A robot's cast base stands on low pads, and spray can creep in underneath. This part shuts the round opening below its cable room and carries the loop of cables that lies there. The opening is 296 mm wide. Around it runs a ledge in a 336 mm recess, with eight M6 threads on a 316 mm circle and a foam gasket that is 1.4 mm thick when squeezed. The surface on which the robot stands is 9 mm below the ledge, and nothing may touch it. It is fitted before the robot is bolted down. Make 50 a year.

Height decides this part. Of the 9 mm under the ledge the gasket takes 1.4 mm and an M6 button head about 3.3 mm. A flat 3 mm sheet leaves 1.3 mm of air between the screw heads and the mounting surface.

Plain DC01 steel is enough, because the load is only a loop of cable. The disc is 334 mm across and sits in the recess with 1 mm of room all round. It laps the opening by 19 mm. The eight screws pass through 6.6 mm holes, about 124 mm apart along their circle, close enough for the sheet to press the foam evenly. It is cut by laser and powder coated against coolant.

The part in FreeCAD (millimetres):

```python
"""Floor cover."""

import FreeCAD as App
import Part
from FreeCAD import Vector
import math

CLEARANCE = {3: 3.4, 4: 4.5, 5: 5.5, 6: 6.6, 8: 9, 10: 11, 12: 13.5, 16: 17.5}


def polar(r, angle, about=(0, 0)):
    return about[0] + r * math.cos(math.radians(angle)), about[1] + r * math.sin(math.radians(angle))


def ring(circle, count, about=(0, 0), start=0.5):
    """Evenly spaced points, the first one `start` pitches from x."""
    return [polar(circle / 2, 360 * (k + start) / count, about) for k in range(count)]


COVER_T = 3

FLOOR_COVER = 334
FLOOR_COVER_SCREWS = ring(316, 8)

piece = Part.makeCylinder(FLOOR_COVER / 2, COVER_T)
screws = [Part.makeCylinder(CLEARANCE[6] / 2, COVER_T + 2, Vector(x, y, -1)) for x, y in FLOOR_COVER_SCREWS]

result = piece.cut(screws)
Part.show(result)
```
